A laser cutter's lid is a wide 1.2 mm steel sheet, open at both sides. We want a rib at each side to hold its shape and take a gas strut; 400 a year.

Measure y back from the cabinet's front and z up from its underside. The lid's outer face rises at y = 0 from z = 420 to 488.8, slopes at 32° to y = 170, z = 595, and runs level to y = 805. A flange, 16 deep, turns in at z = 420. Across the back, at y = 783 to 804, lies a hinge rail 20 mm deep under the sheet, which ends against the rib.

The strut pushes with 180 N on an M6 ball stud at y = 456, z = 572; the stud's nut is welded on. While the lid is lifted, about 30 N hangs on each rib 300 mm in front of the stud. Keep above z = 550 on the level stretch, where hands and work pass.

The rib has to follow the lid's bent profile inside the sheet, from the front flange to the hinge rail. That is easy to cut from flat sheet and hard to bend, so it is laser cut from 3 mm steel and welded along the lid's edge.

It reaches 23 mm in from the lid's outer face, which leaves 21.8 mm of metal under the sheet. That covers the end of the 20 mm hinge rail, so the two can be welded over its full depth. The hanging weight bends it with 30 × 300 = 9 N m; on 3 x 21.8 mm that is 38 MPa, without counting the lid's sheet.

The stud's centre lies right on the rib's lower edge. There the rib swells into a tab that goes 11 mm lower and leaves 7.7 mm of metal under the 6.6 mm hole. Radii of 6 mm ease the tab's corners. The rib is flat, so the same part is used at both sides. DC01 suits the welds and the paint.

CAD program (CadQuery, mm):

```python
"""Lid rib."""

import math
import cadquery as cq

SKIN = 1.2
HEAVY = 3
CLEAR = {2.5: 2.9, 3: 3.4, 4: 4.5, 5: 5.5, 6: 6.6, 8: 9, 10: 11}
HEIGHT = 595
SLOPE, SLOPE_RUN = 32, 170
KNEE = HEIGHT - SLOPE_RUN * math.tan(math.radians(SLOPE))
GAP = 2
CROSSBAR_Z = (346, 418)
BUMPER_H = GAP
LID_AXIS_Y = 806
LIP_Z = CROSSBAR_Z[1] + BUMPER_H
STRUT_HEAD = (456, 572)


def brow(inset):
    """The two corners of the cabinet's slope, so far inside its skin."""
    knee = (inset, KNEE - inset * math.tan(math.radians(45 - SLOPE / 2)))
    crest = (SLOPE_RUN + inset * math.tan(math.radians(SLOPE / 2)), HEIGHT - inset)
    return [knee, crest]


def at(corners):
    return lambda e: any(math.dist(c, (e.Center().y, e.Center().z)) < 1e-5 for c in corners)


def make_lid_rib():
    depth, back = 23, LID_AXIS_Y - GAP
    y, z = STRUT_HEAD
    front = [(SKIN, LIP_Z + SKIN), *brow(SKIN)]
    inside = [
        (y + 28, HEIGHT - depth), (y + 11, z - 11), (y - 11, z - 11), (y - 28, HEIGHT - depth),
        *brow(depth)[::-1]]
    lip = (depth, LIP_Z + SKIN)
    return (
        cq.Workplane("YZ")
        .polyline([*front, (back, HEIGHT - SKIN), (back, HEIGHT - depth), *inside, lip])
        .close()
        .moveTo(y, z)
        .circle(CLEAR[6] / 2)
        .extrude(HEAVY)
        .edges("|X").filter(at([*front, lip])).fillet(SKIN)
        .edges("|X").filter(at(inside)).fillet(6)
    )


result = make_lid_rib()
```
